A servo motor carries its brand and rating on a label on the sloping top of its black nylon cover.
- The recess for it is flat, 12.1 × 15.2 mm and 0.2 mm deep. Its corner radii are 1.1 mm at the ends of one 15.2 mm edge and 1.9 mm at the ends of the other.
- Fingers, dust and gear grease rub over it, and the cover may reach 70 °C.
- It must go in by hand without trimming, and no edge may stand up where a finger can lift it.
- 20,000 a year.

An edge that stands proud gets peeled, so thickness comes first. Film and adhesive together are 0.15 mm in a recess of 0.2, which leaves the face 0.05 below the cover.

PET film suits it: it stands grease and 70 °C, where paper would soak and tear. The outline is cut from self-adhesive strip with an etched flexible die, which holds its size to about ±0.1 mm. A steel-rule die can be 0.25 mm out, more than the 0.2 mm that the recess leaves across the label.

It measures 11.9 × 15 mm, 0.1 smaller than the recess all round, so it drops in by hand without riding up the wall. The corners follow the recess at 1 and 1.8 mm radius. The unequal radii also show which way round it goes.

The part in build123d (millimetres):

```python
"""Label."""

from build123d import *

LABEL_START, LABEL_L, LABEL_W, LABEL_R0, LABEL_R1 = 1.3, 11.9, 15, 1, 1.8
LABEL_T = 0.15


def rounded_pad(plane, x0, x1, width, r0, r1):
    """A rectangle from x0 to x1 with corner radii r0 and r1 at those ends."""
    with BuildSketch(plane, mode=Mode.PRIVATE) as pad:
        with Locations(((x0 + x1) / 2, 0)):
            Rectangle(x1 - x0, width)
        fillet(pad.vertices().group_by(Axis.X)[0], r0)
        fillet(pad.vertices().group_by(Axis.X)[-1], r1)
    return pad.sketch


with BuildPart() as label:
    extrude(rounded_pad(Plane.XY, LABEL_START, LABEL_START + LABEL_L, LABEL_W, LABEL_R0, LABEL_R1), amount=LABEL_T)

result = label.part
```
